Clockwise rotors of a spraying drone need a folding blade, 480 a year, for a two-blade propeller of 635 mm diameter and 12 inch pitch that lifts 63 N at 4,000 rpm and 114 N at 5,400 rpm. The blade turns about a pivot 30 mm from the rotor's axis on a bronze bush, 12 mm outside and 8 mm long, with 8 mm of height for its root; the hub's flat face stands 15.1 mm from the pivot and must stop the blade at 90° to either side. It works in sun, dust and chemical spray.

A twisted aerofoil needed by the hundred each year is a moulding, and PA6-GF30 gives it strength and stiffness. The bronze bush is moulded in.

By my estimate the blade pulls outward with about 2,300 N at full speed. On the bush that is 2,300 / (12 x 8) = 24 MPa. The root beside it has 126 mm² and carries 18 MPa.

The root eye is 30 mm wide and 8 mm thick, but solid it would sink and warp. It is therefore cored to a 4.4 mm web between a 19 mm collar and a 3 mm rim. Its straight flanks meet the hub at 90°. A flat 0.8 mm deep on the crown takes the mould's gate, so that its stub stays clear of the hub.

Outward, the blade widens to 59 mm in plan and then tapers to 12 mm. Pitch falls from 20° to 9° at the tip, close to the 12 inch helix there. Edges stay about 1 mm thick or more, so that the mould fills.

The part in FreeCAD (millimetres):

```python
"""Blade CW."""

import math

import FreeCAD as App
import Part
from FreeCAD import Vector

BLADE_ROOT_R, BLADE_ROOT_T, BLADE_SHANK, BLADE_STEP, CONING = 15, 8, 18, 24.5, 1.5
BLADE_BUSH_D = 12  # moulded in: at full speed it bears on the eye with 24 MPa, and the eye's cheeks carry 18
BLADE_COLLAR_D, BLADE_RIM = 19, 3  # the eye is cored out between a collar round the bush and its rim
GATE_X = 0.8 - BLADE_ROOT_R  # a flat on the eye's crown keeps the gate's vestige inside the circle that the eye sweeps
BLADE = [(15, -15, 0, 4.4, 4.4), (18, -26, 14, 4.4, 2.4), (21, -37, 20, 4.4, 1.1), (22, -37, 19.5, 4.3, 1), (21, -34, 17.5, 4.1, 1), (19, -31, 15.5, 3.8, 1),
         (17, -28, 14, 3.5, 1), (15, -25, 12.5, 3.2, 1), (13, -22, 11.5, 2.9, 1), (11, -19, 10.5, 2.5, 1), (8, -16, 9.5, 2.1, 1), (0, -12, 9, 1.6, 1)]


def blade_edge(k, share):
    """The point of section k's chord line that lies share of the chord behind the leading edge."""
    lead, trail, angle, _, _ = BLADE[k]
    y = lead + (trail - lead) * share
    return Vector(BLADE_SHANK + k * BLADE_STEP, y, y * math.tan(math.radians(angle)) + k * BLADE_STEP * math.tan(math.radians(CONING)))


def blade_section(k):
    """A flat-bottomed aerofoil with blunt edges; at the shank it is a rectangle."""
    thick, edge = BLADE[k][3:]
    swell = [(0, 0), (0.06, 0.45), (0.16, 0.82), (0.32, 1), (0.55, 0.85), (0.78, 0.48), (1, 0)]
    top, bottom = ([blade_edge(k, u) + Vector(0, 0, side * (edge / 2 + share * (thick - edge) * v)) for u, v in swell] for side, share in ((1, 0.9), (-1, 0.1)))
    steps = [u for u, _ in swell]
    upper, lower = Part.BSplineCurve(), Part.BSplineCurve()
    upper.interpolate(Points=top, Parameters=steps)
    lower.interpolate(Points=bottom, Parameters=steps)
    return Part.Wire([upper.toShape(), Part.makeLine(top[-1], bottom[-1]), lower.toShape(), Part.makeLine(bottom[0], top[0])])


def tongue(r, z, height):
    """A round end of radius r that runs straight out to the shank, extruded from z by height."""
    a, b = Vector(0, r, z), Vector(0, -r, z)
    c, d = Vector(BLADE_SHANK, -r, z), Vector(BLADE_SHANK, r, z)
    outline = Part.Wire([Part.Arc(a, Vector(-r, 0, z), b).toShape(), Part.makeLine(b, c), Part.makeLine(c, d), Part.makeLine(d, a)])
    return Part.Face(outline).extrude(Vector(0, 0, height))


def make_blade_ccw():
    web = BLADE[0][3]
    side_view = [(GATE_X, -BLADE_ROOT_T / 2), (BLADE_COLLAR_D / 2, -BLADE_ROOT_T / 2), (BLADE_SHANK, -web / 2),
                 (BLADE_SHANK, web / 2), (BLADE_COLLAR_D / 2, BLADE_ROOT_T / 2), (GATE_X, BLADE_ROOT_T / 2)]  # the rim runs out
    points = [Vector(x, -2 * BLADE_ROOT_R, z) for x, z in side_view]
    eye = Part.Face(Part.makePolygon(points + points[:1])).extrude(Vector(0, 4 * BLADE_ROOT_R, 0))
    eye = eye.common(tongue(BLADE_ROOT_R, -BLADE_ROOT_T, 2 * BLADE_ROOT_T))
    for side in (-1, 1):
        eye = eye.cut(tongue(BLADE_ROOT_R - BLADE_RIM, side * web / 2, side * web))
    eye = eye.fuse(Part.makeCylinder(BLADE_COLLAR_D / 2, BLADE_ROOT_T, Vector(0, 0, -BLADE_ROOT_T / 2)))
    eye = eye.cut(Part.makeCylinder(BLADE_BUSH_D / 2, 2 * BLADE_ROOT_T, Vector(0, 0, -BLADE_ROOT_T)))
    blade = Part.makeLoft([blade_section(k) for k in range(len(BLADE))], True, False, False, 8)
    return blade.fuse(eye)


other_hand = make_blade_ccw()
blade = other_hand.mirror(Vector(0, 0, 0), Vector(0, 1, 0))

result = blade
Part.show(result)
```
